The housing joins both ends of a servo motor, holds its stator and sheds about half of its 200 W of loss to still air. We need 3,000 a year. Distances run back from the motor's mounting face.

- End pieces meet it at 17 and 311. Each has a spigot of 119.96 x 7 with an O-ring, and eight M6 clearance holes on a 142.5 circle, 30° and 60° into each quarter.
- The stator is steel, 120.18 ±0.055 across, and lies from 51.5 to 276.5. It enters from the rear and reacts 36 N m, with the housing near 85 °C. A groove in its rim, 4.15 wide with its floor at radius 57.5, faces up at 273.
- Four M10 mounting bolts on a 165 circle, on the diagonals, need room for a socket.
- On top, a connector elbow with a 41 mm square foot centres at 285.5, its sole 69 above the axis, with four M3 screws 31.8 apart. Five leads pass under it to the winding head, which ends at 301.5. An M4 earth screw sits at 283.5.
- A nameplate on top has 2 mm rivets at 34.5 and 104.5, 5 off centre.

Cutting fluid splashes the outside.

One section serves the whole 294 mm length, so I extrude it in 6063-T6, saw it, then bore and hone it. The section is a cross, 139 across the flats. Its corner recesses clear the mounting bolts, and grooves 3 mm deep add cooling surface.

The extruded bore is 118. Opened to 120.0 from both ends, it leaves a land 1 mm high that stops the stator at 51.5. The nominal interference is 0.18. At 180 °C the bore grows by about 0.44, so the stator drops in.

Hot aluminium loosens its grip, so a dowel hole at 273 lets a pin key the stator's groove. A second hole puts a pin 0.5 behind the stack. Both are reamed to 3.98 to keep 4 mm pins tight.

A milled seat 0.5 deep locates the elbow. The 14 x 11 lead slot opens over the winding head. The M6 threads are 14 deep; under the middle groove only 1.8 mm of metal covers them, which I accept.

The model, in CadQuery:

```python
"""Housing."""

from math import cos, radians, sin
import cadquery as cq

FLANGE_T = 17
TIE_PCD = 142.5
TIE_THREAD = 6
TIE_DEPTH = 14
TIE_ANGLES = [quarter + angle for quarter in range(0, 360, 90) for angle in (30, 60)]
HOUSING_W, HOUSING_END_Z, FACE_W, CORNER_R = 139, 311, 90, 11
BAND_W, GROOVES, GROOVE_W, GROOVE_PITCH, GROOVE_DEPTH, GROOVE_R = 56, 3, 3.6, 5.7, 3, 0.8
BORE_D, EXTRUDED_BORE, LEAD_IN = 120, 118, 0.6
FOOT_SEAT_DEPTH, FOOT_SEAT_PLAY, FOOT_SEAT_R = 0.5, 0.4, 3.2  # a milled, unpainted seat locates the elbow, and bears its gasket and the earth lug
LEAD_SLOT_W, LEAD_SLOT_L, LEAD_SLOT_R, LEAD_SLOT_Z = 14, 11, 3.5, 294.5
EARTH_Z = 283.5
EARTH_THREAD = 4
PLATE_X = 5
PLATE_Z = 69.5
RIVET_D = 2
RIVET_L = 5
RIVET_PITCH = 70
SPIGOT_L = 7
SHEET_T, SHEETS, STACK_Z = 0.5, 450, 51.5
STACK_L = SHEETS * SHEET_T
STACK_END_Z = STACK_Z + STACK_L
DOWEL_D = 4
DOWEL_HOLE = 3.98  # reamed under size, so that the pins stay tight in the hot housing
KEY_PIN_Z, STOP_PIN_X, STOP_PIN_Y = 273, -5.5, 58.3
STOP_PIN_PLAY = SHEET_T  # the stack is built to its length within one sheet
RIM_GROOVE_R = 57.5
STATOR_PINS = [(0, RIM_GROOVE_R, KEY_PIN_Z), (STOP_PIN_X, STOP_PIN_Y, STACK_END_Z + STOP_PIN_PLAY + DOWEL_D / 2)]  # their tips
POWER_W = 41
POWER_HOLES = 31.8
ELBOW_Z = 285.5
ELBOW_THREAD = 3
ELBOW_DEPTH = 7
ELBOW_Y = HOUSING_W / 2 - FOOT_SEAT_DEPTH
TAP_DRILL = {2.5: 2.05, 3: 2.5, 4: 3.3, 6: 5, 8: 6.8}
CHIP_ROOM = 0.5  # a blind hole is drilled this many diameters past its thread


def polar(r, angle):
    return r * cos(radians(angle)), r * sin(radians(angle))


def bolt_circle(pcd, angles):
    return [polar(pcd / 2, angle) for angle in angles]


def square(side):
    return [(x * side / 2, y * side / 2) for x, y in ((1, 1), (-1, 1), (-1, -1), (1, -1))]


def tapped_hole(points, thread, depth):
    """A blind tapped hole at each of the points on the stack."""
    return points.cboreHole(TAP_DRILL[thread], thread, depth, depth + CHIP_ROOM * thread)


# The housing's section: four faces with a recess at each corner for the mounting bolts.
length = HOUSING_END_Z - FLANGE_T
base = cq.Workplane("XY", origin=(0, 0, FLANGE_T))
housing = (
    base.rect(HOUSING_W, FACE_W).extrude(length)
    .union(cq.Workplane("XY", origin=(0, 0, FLANGE_T)).rect(FACE_W, HOUSING_W).extrude(length))
    .edges("|Z")
    .filter(lambda e: max(abs(e.Center().x), abs(e.Center().y)) < FACE_W / 2 + 1)
    .fillet(CORNER_R)
)
grooves = (
    cq.Workplane("XY", origin=(0, 0, FLANGE_T))
    .pushPoints([(HOUSING_W / 2, side * ((BAND_W + GROOVE_W) / 2 + i * GROOVE_PITCH)) for side in (-1, 1) for i in range(GROOVES)])
    .rect(2 * GROOVE_DEPTH, GROOVE_W)
    .extrude(length)
)
for angle in range(0, 360, 90):
    housing = housing.cut(grooves.rotate((0, 0, 0), (0, 0, 1), angle))
housing = (
    housing.edges("|Z")
    .filter(lambda e: max(abs(e.Center().x), abs(e.Center().y)) > FACE_W / 2 + CORNER_R + 1)
    .fillet(GROOVE_R)
)

r, land = BORE_D / 2, EXTRUDED_BORE / 2  # the land of extruded bore is the stator's shoulder
bore = (
    cq.Workplane("XZ")
    .polyline([
        (0, FLANGE_T), (r + LEAD_IN, FLANGE_T), (r, FLANGE_T + 2 * LEAD_IN), (r, FLANGE_T + SPIGOT_L + 1),
        (land, FLANGE_T + SPIGOT_L + 1), (land, STACK_Z), (r, STACK_Z), (r, HOUSING_END_Z - 2 * LEAD_IN),
        (r + LEAD_IN, HOUSING_END_Z), (0, HOUSING_END_Z),
    ])
    .close()
    .revolve(360, (0, 0), (0, 1))
)
housing = housing.cut(bore)

for end in ("<Z", ">Z"):
    ties = housing.faces(end).workplane(origin=(0, 0, 0)).pushPoints(bolt_circle(TIE_PCD, TIE_ANGLES))
    housing = tapped_hole(ties, TIE_THREAD, TIE_DEPTH)

top = cq.Workplane(cq.Plane(origin=(0, HOUSING_W / 2, 0), xDir=(1, 0, 0), normal=(0, 1, 0)))  # its y runs toward the flange
housing = (
    housing.copyWorkplane(top)
    .pushPoints([(PLATE_X, -PLATE_Z + side * RIVET_PITCH / 2) for side in (-1, 1)])
    .hole(RIVET_D, RIVET_L + 1)
)

# the elbow's seat
elbow_seat = (
    top.center(0, -ELBOW_Z)
    .rect(POWER_W + FOOT_SEAT_PLAY, POWER_W + FOOT_SEAT_PLAY)
    .extrude(-FOOT_SEAT_DEPTH)
    .edges("|Y")
    .fillet(FOOT_SEAT_R)
)
housing = housing.cut(elbow_seat)

# way for the motor leads
seat = cq.Workplane(cq.Plane(origin=(0, ELBOW_Y, 0), xDir=(1, 0, 0), normal=(0, 1, 0)))
lead_slot = (
    seat.center(0, -LEAD_SLOT_Z)
    .rect(LEAD_SLOT_W, LEAD_SLOT_L)
    .extrude(land - ELBOW_Y)
    .edges("|Y")
    .fillet(LEAD_SLOT_R)
)
housing = housing.cut(lead_slot)

elbow_screws = housing.copyWorkplane(seat).pushPoints([(x, y - ELBOW_Z) for x, y in square(POWER_HOLES)])
housing = (
    tapped_hole(elbow_screws, ELBOW_THREAD, ELBOW_DEPTH)
    .pushPoints([(0, -EARTH_Z)])
    .hole(EARTH_THREAD, ELBOW_Y - land)
    .pushPoints([(x, -z) for x, _, z in STATOR_PINS])
    .cskHole(DOWEL_HOLE, DOWEL_D + LEAD_IN, 90, ELBOW_Y - land)
)

result = housing
```
